A small plunger pump needs the piece that turns its motor's rotation into a 5 mm stroke. The motor shaft is 8 mm, with a flat 3 mm from its axis over the last 14 mm. On the piece sits a 6802 ball bearing, 15 × 24 × 5 mm, against which two opposed plungers run. The bearing's lower face is level with the shaft's end.

Speed is 2,000 rpm. At cut-off pressure a plunger pushes with about 160 N, and the shaft carries 0.4 N m. Piece and bearing are fitted to the motor first and enter the greased crankcase together, through a 30 mm hole centred on the shaft. Make 40,000 a year.

A stroke of 5 mm means the bearing runs 2.5 mm off the shaft's axis. The bearing then sweeps a radius of 12 + 2.5 = 14.5 mm, which just passes the 30 mm hole.

I turn every outside surface on the bearing's axis in free-cutting 303 stainless steel, then drill and ream the shaft hole 2.5 mm off centre in a jig. So the lathe never has to hold the part off centre.

The seat is 15.01 mm for a light press fit and 5 mm long. Beside the shaft hole its wall is only 1 mm at the thinnest, but the shaft backs it from inside and the bearing's ring from outside.

On the opposite side the seat's wall is 6 mm and could hold a thread, but the bearing covers it, so a 17.5 mm collar, 6 mm high, stands next to the seat. It stops the bearing and takes an M3 set screw from its thick side onto the shaft's flat, which keeps the piece from turning on the shaft.

CAD program (OpenSCAD, mm):

```openscad
// Eccentric.

$fn = 96;
eps = 1;

PUMP_THROW = 2.5;
PUMP_SHAFT = 8;
ECCENTRIC = [15, 5, 17.5, 6];
SET_SCREW = 3;
SET_SCREW_Z = ECCENTRIC[1] + ECCENTRIC[3] / 2;

d = ECCENTRIC[0];
h = ECCENTRIC[1];
collar = ECCENTRIC[2];
high = ECCENTRIC[3];

module eccentric() {
    difference() {
        rotate_extrude()
            polygon([
                [0, 0],
                [d / 2 - 0.3, 0],
                [d / 2 + 0.005, 0.3],
                [d / 2 + 0.005, h],
                [collar / 2, h],
                [collar / 2, h + high],
                [0, h + high]
            ]);

        // reamed shaft bore
        translate([0, -PUMP_THROW, -eps])
            cylinder(d = PUMP_SHAFT + 0.02, h = h + high + 2 * eps);

        // set screw thread, from inside the bore out through the collar
        translate([0, 0, SET_SCREW_Z])
            rotate([-90, 0, 0])
                cylinder(d = SET_SCREW, h = collar / 2 + eps);
    }
}

eccentric();
```
